- Upright shaft on which a teaching arm turns, ±100°, 180°/s. Carries a 40 N m tipping moment; the drive's 22 N m of torque goes from the drum straight into the arm.
- Datum: the face on which the drum rests; depths go down from it, in mm.
- Drum: pocket Ø62.06, 4 deep; six M5 screws on Ø52 from 0°, one Ø4 dowel on the same circle at 30°.
- Two bearings 7008, bore 40, at 8 to 23 and 31 to 46, with a loose spacer between their inner rings.
- Locknut KM8, M40 × 1.5, self-locking, so without washer or keyway, at 46 to 55.
- Ring magnet, bore 30, at 55 to 61, read by an angle sensor beside it; its field must stay undisturbed.
- Screw heads stand round the shaft outside Ø65, from 5.2 down.
- Nine cables of 2 to 5 mm pass through the middle.
- Yearly need: 100.

The magnet at the foot rules out plain steel, so I turn the shaft from 303 stainless, which hardly disturbs its field. A 22 mm bore takes the nine cables with room to spare. The wall is still ample: at the 37.6 mm thread relief the full 40 N m would give 40,000 / 4,600 mm³ = 9 MPa.

From the top there is a Ø62 flange, which centres the drum, then a Ø46 collar that bears only on the upper bearing's inner ring. The Ø40 seat follows, with the M40 × 1.5 thread below it, and a Ø29.9 spigot on which the magnet is glued. The relief lets the thread run out under the lower bearing. The flange is 6 mm thick, which gives the M5 screws a little over one diameter of thread, and it passes inside the screw heads with at least 1.5 mm to spare.

CAD program (OpenSCAD, mm):

```openscad
// Turret shaft. z points up; the face on which the drum rests is z = 76, and the foot is z = 17.

$fn = 180;

eps = 0.01;
PRESS = -0.02;

function polar(r, angle) = [r * cos(angle), r * sin(angle)];

// Holes through the flange, with their centres at spots.
module hole(spots, d) {
    for (s = spots)
        translate([s[0], s[1], FLANGE - eps])
            cylinder(d = d, h = TOP - FLANGE + 2 * eps);
}

FOOT = 17;
SEAT = 21;
J1_TOP = 68;
FLANGE = 70;
TOP = 76;

foot_d = 29.9;
seat_d = 40;  // its k5 seat is drawn at the nominal size
shoulder_d = 46;
flange_d = 62;
bore_d = 22;
groove_d = 37.6;
groove_z = [30, 33];
edge = 0.5;

DRUM_SCREWS = [for (a = [0:60:300]) polar(26, a)];
DRUM_DOWEL = polar(26, 30);

// The profile as [radius, z], with each outside corner chamfered.
module contour() {
    polygon([
        [foot_d / 2 - edge, FOOT],
        [foot_d / 2, FOOT + edge],
        [foot_d / 2, SEAT],
        [seat_d / 2 - edge, SEAT],
        [seat_d / 2, SEAT + edge],
        [seat_d / 2, groove_z[0]],
        [groove_d / 2, groove_z[0]],
        [groove_d / 2, groove_z[1]],
        [seat_d / 2, groove_z[1]],
        [seat_d / 2, J1_TOP],
        [shoulder_d / 2 - edge, J1_TOP],
        [shoulder_d / 2, J1_TOP + edge],
        [shoulder_d / 2, FLANGE],
        [flange_d / 2 - edge, FLANGE],
        [flange_d / 2, FLANGE + edge],
        [flange_d / 2, TOP - edge],
        [flange_d / 2 - edge, TOP],
        [bore_d / 2 + edge, TOP],
        [bore_d / 2, TOP - edge],
        [bore_d / 2, FOOT + edge],
        [bore_d / 2 + edge, FOOT]
    ]);
}

module turret_shaft() {
    difference() {
        rotate_extrude() contour();
        hole(DRUM_SCREWS, 5);
        hole([DRUM_DOWEL], 4 + PRESS);
    }
}

turret_shaft();
```
